This shaft turns an orbital shaker's table in a circle of 25 mm diameter at up to 400 rpm; 600 are needed a year. Heights count from the top of the drive plate: two pressed-on bearings of 20 mm bore sit from 0 to 28 mm, a seal for a 26 mm shaft from 30 to 35 mm in a housing that ends there, and the table's two 20 mm bearings, which must lift off by hand after one M8 screw, from 61 to 89 mm; below, a pulley of 16 mm bore reaches down to -32.5 mm with its M6 set screw at -28 mm. An 8 mm thick counterweight lies on the shaft at 47 mm, held by two M6 screws, and pulls 526 N at a height of 75 mm, against 212 N from the bare table or 730 N from the loaded one at 75 mm, in humid air with ethanol vapour.

A 25 mm circle asks for a throw of 12.5 mm. I cut the crank from one piece, so no joint can slip and change it. Journal and tail are turned on centre, and the pin in offset jaws. Stainless 303 machines well and stands the chamber's air.

- *Web:* 56 mm across and 10 mm thick. The pin's shoulder reaches 25.5 mm from the axis, so it lies inside the round. The thickness gives the counterweight's M6 screws their thread.
- *Pin shoulder:* 26 mm across and 14 mm high. The counterweight fits round it, so its pull does not rest on the screws alone.
- *Fits:* the journal is 20.01 mm for a press fit, the pin 19.98 mm so that the table lifts off. The pin ends 0.5 mm below its bearings, and the end screw therefore clamps the rings.
- *Tail:* a flat 1 mm deep takes the set screw.

The bare table loads the journal most, at the upper bearing: 526 x 54 - 212 x 54 = 17,000 Nmm, over 785 mm³ about 22 MPa.

CAD program (OpenSCAD, mm):

```openscad
// Drive crank. The top of the drive plate is at z = DECK, 36 mm above z = 0.

$fn = 96;
eps = 0.01;

NOTCH_H = 27;
CHANNEL = 3;
THROW = 12.5;
PLATE_Z = NOTCH_H + CHANNEL;
PLATE_T = 6;
BORE = 20;
RING_W = 14;
HOUSING_H = 35;
LIP = 3;
RACE_TOP = LIP + 2 * RING_W;
MOUNT_H = 10;
DECK = PLATE_Z + PLATE_T;
NECK_Z = DECK + HOUSING_H;
WEB_Z = [NECK_Z + 2, NECK_Z + 12];
IDLER_WEB = 8;
WEB_D = 56;
SHOULDER_D = 26;
WEIGHT_T = 8;
WEIGHT_SCREWS = [[14, -14], [14, 14]];
HUB_Z = WEB_Z[1] + WEIGHT_T + 2;
END_TAP = 18;
TAIL_D = 16;
TAIL_Z = 3.5;
FLAT_TO = 13;
TABLE_Z = HUB_Z + HOUSING_H;

// k5 and g6: the table lifts off the pins, and the end screws clamp it
JOURNAL = BORE + 0.01;
CRANK_PIN = BORE - 0.02;

driven = true;

web_top = driven ? WEB_Z[1] : WEB_Z[0] + IDLER_WEB;

// Shoulder and seat for two bearings, as [radius, z] away from the web.
function journal(d, shoulder, way) =
    let (r = d / 2, g = 2 * RING_W - 0.5)
    [for (p = [[SHOULDER_D / 2, 0], [r, 0], [r, g - 0.5], [r - 0.5, g]])
        [p[0], shoulder + way * p[1]]];

seat = journal(JOURNAL, DECK + 2 * RING_W, -1);
tail = driven ? [
    [TAIL_D / 2 - 0.01, seat[3][1]],
    [TAIL_D / 2 - 0.01, TAIL_Z + 0.5],
    [TAIL_D / 2 - 0.5, TAIL_Z]
] : [];
crank_profile = concat(
    [[WEB_D / 2, web_top], [WEB_D / 2, WEB_Z[0]], [SHOULDER_D / 2, WEB_Z[0]]],
    seat,
    tail
);

// The pin is rooted inside the web.
pin_profile = concat(
    [[SHOULDER_D / 2, web_top - 1]],
    journal(CRANK_PIN, TABLE_Z - RACE_TOP - (driven ? 0 : MOUNT_H), 1)
);

top = pin_profile[len(pin_profile) - 1][1];
bottom = crank_profile[len(crank_profile) - 1][1];

// A round body from [radius, z] points.
module turned(profile) {
    rotate_extrude()
        polygon(concat(
            [[0, profile[0][1]]],
            profile,
            [[0, profile[len(profile) - 1][1]]]
        ));
}

difference() {
    union() {
        turned(crank_profile);
        translate([-THROW, 0, 0])
            turned(pin_profile);
    }

    translate([-THROW, 0, top - END_TAP])
        cylinder(d = 8, h = END_TAP + eps);

    if (driven) {
        for (p = WEIGHT_SCREWS)
            translate([p[0], p[1], WEB_Z[0] - eps])
                cylinder(d = 6, h = WEB_Z[1] - WEB_Z[0] + 2 * eps);

        // flat for the set screw
        translate([TAIL_D / 2 - 1, -TAIL_D, 0])
            cube([TAIL_D / 2 + 1, 2 * TAIL_D, FLAT_TO]);
    } else {
        translate([0, 0, bottom - eps])
            cylinder(d = 8, h = END_TAP + eps);
    }
}
```
